This gear turns the hollow wrist spindle of a robot's arm, one turn for each turn of a brass pinion with 35 teeth of module 1, on an axis 35 mm away. Measured rearward from the spindle's rear ball bearing, whose inner ring is 12 mm in the bore and 14.9 across its face, the pinion's teeth lie from 2 to 10 mm, the spindle's 12 mm seat with a 3 mm key ends at 9.7 mm, and an M10 nut then clamps everything forward. A clutch limits the torque to 5 N m; the greased chamber is 38 mm across, and 220 gears are needed a year.

The pinion and the even ratio settle 35 teeth of module 1, with a tip diameter of 37 mm. That leaves 0.5 mm to the chamber's wall. At 5 N m the teeth carry 5 / 0.0175 = 286 N over an 8 mm face, roughly 100 MPa at the root. C45 bears this without hardening, and steel runs well on brass. The blank is turned, hobbed and broached.

The nut clamps the bearing through this gear, so a hub 2 mm long reaches forward to the inner ring. At 14.5 mm it stays within the ring's 14.9 mm face and clear of the outer ring.

The keyway's floor lies 7.4 mm from the axis, outside the hub's radius of 7.25. It therefore runs out open through the hub, and no thin bridge is left over it. The bore is 10 mm long and the spindle's seat ends at 9.7, so the nut bears on the gear and not on the spindle's step.

The model, in CadQuery:

```python
"""Spindle gear. z runs forward along the spindle; the rear bearing's rear face lies at z = 160."""

from math import acos, cos, degrees, pi, radians, sin, tan
import cadquery as cq

GEAR_PLAY = 0.1
WRIST_TEETH = 35
GEAR_U = 150
GEAR_W = 8
GEAR_HUB_D = 14.5  # the spindle gear's hub bears on the rear bearing's inner ring; the keyway runs out open through it


def polar(r, angle):
    return (r * cos(radians(angle)), r * sin(radians(angle)))


def keyway_floor(d, w):
    return d / 2 + 0.4 * w + 0.2


def keyway(d, w, z0, z1):
    """DIN 6885 hub keyway toward +x."""
    return (
        cq.Workplane("XY", origin=(0, 0, z0))
        .box(keyway_floor(d, w), w, z1 - z0, centered=(False, True, False))
    )


def gear_profile(plane, module, count, backlash):
    """Involute teeth of 20 degrees, the first on +x."""
    r, pressure = module * count / 2, radians(20)
    base, tip, root = r * cos(pressure), r + module, r - 1.25 * module
    foot = max(base, r - 0.95 * module)

    def half(radius):
        a = acos(min(base / radius, 1))
        return degrees(pi / 2 / count - backlash / 2 / r + tan(pressure) - pressure - tan(a) + a)

    toe = half(foot) + degrees(0.2 * module / root)
    profile = plane.moveTo(*polar(root, -toe))
    for k in range(count):
        a, b = 360 * k / count, 360 * (k + 1) / count
        profile = (
            profile.lineTo(*polar(foot, a - half(foot)))
            .threePointArc(polar(r, a - half(r)), polar(tip, a - half(tip)))
            .threePointArc(polar(tip, a), polar(tip, a + half(tip)))
            .threePointArc(polar(r, a + half(r)), polar(foot, a + half(foot)))
            .lineTo(*polar(root, a + toe))
            .lineTo(*polar(root, b - toe))
        )
    return profile.close()


GEAR_FRONT = GEAR_U + GEAR_W


def spindle_gear_blank(bore=12, lead=0.3):
    """Revolves the stepped blank, with a lead-in on each outer and bore edge."""
    tip_r, hub_r, bore_r = (WRIST_TEETH + 2) / 2, GEAR_HUB_D / 2, bore / 2
    end = GEAR_FRONT + 2
    return (
        cq.Workplane("XZ")
        .polyline([
            (tip_r - lead, GEAR_U),
            (tip_r, GEAR_U + lead),
            (tip_r, GEAR_FRONT - lead),
            (tip_r - lead, GEAR_FRONT),
            (hub_r, GEAR_FRONT),
            (hub_r, end - lead),
            (hub_r - lead, end),
            (bore_r + lead, end),
            (bore_r, end - lead),
            (bore_r, GEAR_U + lead),
            (bore_r + lead, GEAR_U),
        ])
        .close()
        .revolve(360, (0, 0), (0, 1))
    )


teeth = gear_profile(
    cq.Workplane("XY", origin=(0, 0, GEAR_U - 1)), 1, WRIST_TEETH, GEAR_PLAY
).extrude(GEAR_W + 5)

result = (
    spindle_gear_blank()
    .intersect(teeth)
    .cut(keyway(12, 3, GEAR_U, GEAR_FRONT + 4))
)
```
